Behind a toy robot's smoked visor, something must keep the light of two LEDs to two round eyes and hold the board they stand on. Positions are in mm from the point midway between the eyes, on the board's front face.

- Visor: 73 × 33, its back a sphere of radius 46.3 centred 27 behind the datum and 2.2 above it. Two 2.5 pegs pass backward at 31 to each side.
- Head: a ledge of radius 45.1 about the same centre, with a window 54 × 28 in it.
- Board: 48 × 26, held by two 2.3 × 7 screws 8.5 above and below the datum.
- Lenses: at 15.2 to each side, 14.4 across, each on a foot 16.6 across and 3.35 high that must be trapped against the board.
- Each eye glows as a disc at least 17 across, with no leak between them.
- A thumb presses the visor with 110 N.
- Yearly need: 100,000, for indoor use.

The gap between visor and ledge is 1.2 mm, so the part is a spherical plate of just under that, with the visor's own outline. It fills the gap, and the thumb's 110 N passes through its edge into the ledge as compression.

Black ABS blocks the light and moulds cheaply. All features draw front to back.

Two tubes run back from the plate, with hollows about 19 mm across that the lenses stand in. Their walls are about 1.3 mm. Each ends in a 1.6 mm floor with a 17.4 mm hole: the lens passes, but its foot stays behind and is shut in by the board.

The smoked visor doesn't scatter light and the tubes are black, so only the lens is seen lit. A 14.4 mm lens would leave each eye 2.6 mm short of the 17 needed, so the holes are cut for lenses 17.2 mm across. The lens's designer is asked for that size, on feet 19.4 mm across and still 3.35 high. Such a foot overlaps the floor by 1 mm all round, where one of 16.6 mm would slip through the hole. It reaches 0.9 mm past the end of the board, which still traps the rest of it.

Two 5 mm posts between the eyes reach back to the board and take its screws. They are cored 16 mm deep, so that they don't leave thick lumps behind the face. Two 2.7 mm holes let the visor's pegs through.

The model, in CadQuery:

```python
"""Light baffle. x is the robot's left, -y its front and z up; the brief's datum lies at (0, -26, 201.5)."""

import math
import cadquery as cq

THIN = 1.6  # floor of each tube
PIN_DRAFT = 0.55
SMALL_PILOT = 1.8
SMALL_BOSS = 5.0
HEAD_Z, HEAD_R, HEAD_SET = 203.7, 48.5, 1.0
VISOR_Z, VISOR_HALF, VISOR_MID, VISOR_END = 201.5, 35.6, 16.4, 12.6
VISOR_R, VISOR_BULGE, VISOR_TAB = HEAD_R - 0.5, 0.4, (0.7, 9)
VISOR_BACK, BAFFLE_T = VISOR_R - 1.7, 1.2
LEDGE_R = VISOR_BACK - BAFFLE_T
VISOR_PEG_X, VISOR_PEG_D, VISOR_PEG_Y = 31, 2.4, -26.5
EYE_X, EYE_R, EYE_WALL = 15.2, 10.8, 1.2
LENS_D = 17.2  # an eye glows only as wide as its lens
BAFFLE_Y = -31
EYE_BOARD_Y = -24.4
EYE_SCREW = 8.5
EYE_CORED = 42
BOARD_T = 1.6


def rod(start, end, d, draft=0.0):
    """A round of diameter d at its start, widening by the draft."""
    start = cq.Vector(*start)
    way = cq.Vector(*end) - start
    length = way.Length
    if draft:
        end_r = d / 2 + length * math.tan(math.radians(draft))
        solid = cq.Solid.makeCone(d / 2, end_r, length, start, way)
    else:
        solid = cq.Solid.makeCylinder(d / 2, length, start, way)
    return cq.Workplane(obj=solid)


def pilot(mouth, end, d):
    """A cored hole that has the diameter d where its screw grips, 4 inside the mouth."""
    return rod(mouth, end, d + 8 * math.tan(math.radians(PIN_DRAFT)), -PIN_DRAFT)


def head_ball(radius):
    return cq.Workplane("XY", origin=(0, HEAD_SET, HEAD_Z)).sphere(radius)


def visor_prism(y0, y1, by=0.0):
    """The visor's outline with its tabs, extruded from y0 forward to y1."""
    half, mid, end = VISOR_HALF + by, VISOR_MID + by, VISOR_END + by
    plane = cq.Workplane("XZ", origin=(0, y0, VISOR_Z))
    tabs = plane.rect(2 * (half + VISOR_BULGE + VISOR_TAB[0]), VISOR_TAB[1] + 2 * by).extrude(y0 - y1)
    return (
        cq.Workplane("XZ", origin=(0, y0, VISOR_Z))
        .moveTo(-half, -end)
        .threePointArc((0, -mid), (half, -end))
        .threePointArc((half + VISOR_BULGE, 0), (half, end))
        .threePointArc((0, mid), (-half, end))
        .threePointArc((-half - VISOR_BULGE, 0), (-half, -end))
        .close()
        .extrude(y0 - y1)
        .edges("|Y")
        .fillet(1 + max(by, 0))
        .union(tabs)
    )


screws, inside = [VISOR_Z + way * EYE_SCREW for way in (1, -1)], head_ball(LEDGE_R + BAFFLE_T / 2)

baffle = visor_prism(-18, -52, 0.1).intersect(head_ball(VISOR_BACK - 0.02)).cut(head_ball(LEDGE_R))

for x in (EYE_X, -EYE_X):
    tube = rod((x, BAFFLE_Y + THIN, VISOR_Z), (x, -50, VISOR_Z), 2 * EYE_R - 0.3, 0.6)
    baffle = baffle.union(tube.intersect(inside))
for z in screws:
    boss = rod((0, EYE_BOARD_Y - BOARD_T, z), (0, -50, z), SMALL_BOSS, 0.6)
    baffle = baffle.union(boss.intersect(inside))

for x in (EYE_X, -EYE_X):
    # The hollows that the lenses stand in.
    baffle = baffle.cut(rod((x, BAFFLE_Y, VISOR_Z), (x, -50, VISOR_Z), 2 * (EYE_R - EYE_WALL) - 0.45, 0.6))
    baffle = baffle.cut(rod((x, -20, VISOR_Z), (x, -33, VISOR_Z), LENS_D + 0.2))
for x in (VISOR_PEG_X, -VISOR_PEG_X):
    baffle = baffle.cut(rod((x, VISOR_PEG_Y + 1, VISOR_Z), (x, -42, VISOR_Z), VISOR_PEG_D + 0.3))
for z in screws:
    baffle = baffle.cut(pilot((0, EYE_BOARD_Y, z), (0, -EYE_CORED, z), SMALL_PILOT))

result = baffle
```
